Background: a soldering head travels along a beam whose guides lie behind a fixed cover strip. This part joins guides, belt and head round that strip.

Datum: u down from the beam's middle, v to the right, w forward from the beam's web; mm.

- Four guide blocks: faces at w = 18, centres u = ±29.5, v = ±23, each with M3 threads 25 apart in u and 20 in v, 4 deep.
- Strip: u = ±40, w = 28 to 31. Beam flanges: inner faces at u = ±46.5, ending at w = 28.
- Belt: within u = ±10.4, up to w = 20. Its clamp seats at w = 22, with M3 threads at u = 4.5, v = -14 and 4.
- Head plate: seats at w = 38; M4 screws at u = ±48.5, v = -39, -6 and 27; 4 mm dowels at u = ±48.5, v = 10.5.
- Sensor flag: foot at v = -46.5, M3 screws at u = -34 and -41, w = 22.
- Load: 9 kg head, 120 N peak belt force, 600 mm/s.
- 300 a year.

The head sits in front of the strip and the guides behind it, so the carriage must pass through two gaps of 6.5 mm between strip and beam flanges. Its wings are 4.5 mm thick, which leaves 1 mm on each side.

I mill it from 6061-T6 plate, beginning with the seat of the guide blocks, since everything else is measured from there. The plate behind the strip is 7.5 mm thick and clears it by 2.5 mm. A channel 26.6 mm wide and 4 mm deep gives room to the belt and seats its clamp.

In front of the flanges the wings turn outward into ears 9 mm thick, deep enough for through M4 threads and pressed dowels. The outer block screws lie under the wings. Their 6 mm counterbores therefore run down through ears and wings, four on each side, and leave 69 of the 93 mm length uncut. The clamp's screws are countersunk to stay clear of the strip.

The part in CadQuery (millimetres):

```python
"""X carriage. It lies on four mini blocks 15; its wings pass over and under the beam strip."""

import cadquery as cq

PITCH = {2: 0.4, 3: 0.5, 4: 0.7, 5: 0.8, 6: 1, 8: 1.25}
CLEARANCE = {2: 2.4, 3: 3.4, 4: 4.5, 5: 5.5, 6: 6.6, 8: 9}
COUNTERBORE = {3: 6, 4: 8, 5: 10, 6: 11}
BLOCKS = {12: (27, 35, 13, 20, 15), 15: (32, 42, 16, 25, 20)}  # mini block: width, length, top, holes across and along
PRESS = 0.02
DOWEL_D = 4
BLOCK_TOP, CARRIAGE_TOP, CHANNEL_HALF, CHANNEL_TOP, BLOCK_SCREW_Z = 18, 25.5, 13.3, 22, 23
FLAG_HOLES = (6, 13)
FLAG_Z = 22
Y_RAIL_X = 28
X_RAIL_X = 29.5
X_BLOCK_Y = 23
X_CARRIAGE_L = 93
X_CLAMP_Y = -5
X_WING, X_EAR, X_EAR_Z = (41, 45.5), 54, (29, 38)
HEAD_SCREW_X = 48.5
HEAD_SCREW_Y = -6
HEAD_SCREW_PITCH = 33


def grid(us, vs):
    return [(u, v) for u in us for v in vs]


def pair(half, middle=0):
    return (middle - half, middle + half)


def corners(width, height, middle=(0, 0)):
    return grid(pair(width / 2, middle[0]), pair(height / 2, middle[1]))


def row(count, pitch, middle=0):
    return [middle + (k - (count - 1) / 2) * pitch for k in range(count)]


CLAMP_SCREWS = grid([4.5], pair(9, X_CLAMP_Y))
FLAG_SCREWS = [(-x, 0) for x in FLAG_HOLES]
X_BLOCKS = grid(pair(X_RAIL_X), pair(X_BLOCK_Y))
X_BLOCK_SCREWS = [point for block in X_BLOCKS for point in corners(*BLOCKS[15][3:], block)]
X_FLAG = (-Y_RAIL_X, -X_CARRIAGE_L / 2, FLAG_Z)
HEAD_SCREWS = grid(pair(HEAD_SCREW_X), row(3, HEAD_SCREW_PITCH, HEAD_SCREW_Y))
HEAD_DOWELS = grid(pair(HEAD_SCREW_X), [HEAD_SCREW_Y + HEAD_SCREW_PITCH / 2])

PROFILE = [
    (0, CHANNEL_TOP),
    (CHANNEL_HALF, CHANNEL_TOP),
    (CHANNEL_HALF, BLOCK_TOP),
    (X_WING[1], BLOCK_TOP),
    (X_WING[1], X_EAR_Z[0]),
    (X_EAR, X_EAR_Z[0]),
    (X_EAR, X_EAR_Z[1]),
    (X_WING[0], X_EAR_Z[1]),
    (X_WING[0], CARRIAGE_TOP),
    (0, CARRIAGE_TOP),
]

ear_top = cq.Workplane("XY", origin=(0, 0, X_EAR_Z[1]))
carriage_top = cq.Workplane("XY", origin=(0, 0, CARRIAGE_TOP))
flag_face = cq.Workplane("XZ", origin=X_FLAG)

part = cq.Workplane("XZ").polyline(PROFILE).mirrorY().extrude(X_CARRIAGE_L / 2, both=True)

# block screws, head screws and dowels
part = (
    part.copyWorkplane(ear_top)
    .pushPoints(X_BLOCK_SCREWS)
    .cboreHole(CLEARANCE[3], COUNTERBORE[3], X_EAR_Z[1] - BLOCK_SCREW_Z)
    .copyWorkplane(ear_top)
    .pushPoints(HEAD_SCREWS)
    .hole(4)
    .copyWorkplane(ear_top)
    .pushPoints(HEAD_DOWELS)
    .hole(DOWEL_D - PRESS)
)

# countersunk clamp screws
part = (
    part.copyWorkplane(carriage_top)
    .pushPoints(CLAMP_SCREWS)
    .cskHole(CLEARANCE[3], 2 * 1.12 * 3, 90)
)

# Blind threads, drilled three pitches deeper.
part = (
    part.copyWorkplane(flag_face)
    .pushPoints(FLAG_SCREWS)
    .cboreHole(3 - PITCH[3], 3, 6, depth=6 + 3 * PITCH[3])
)

result = part
```
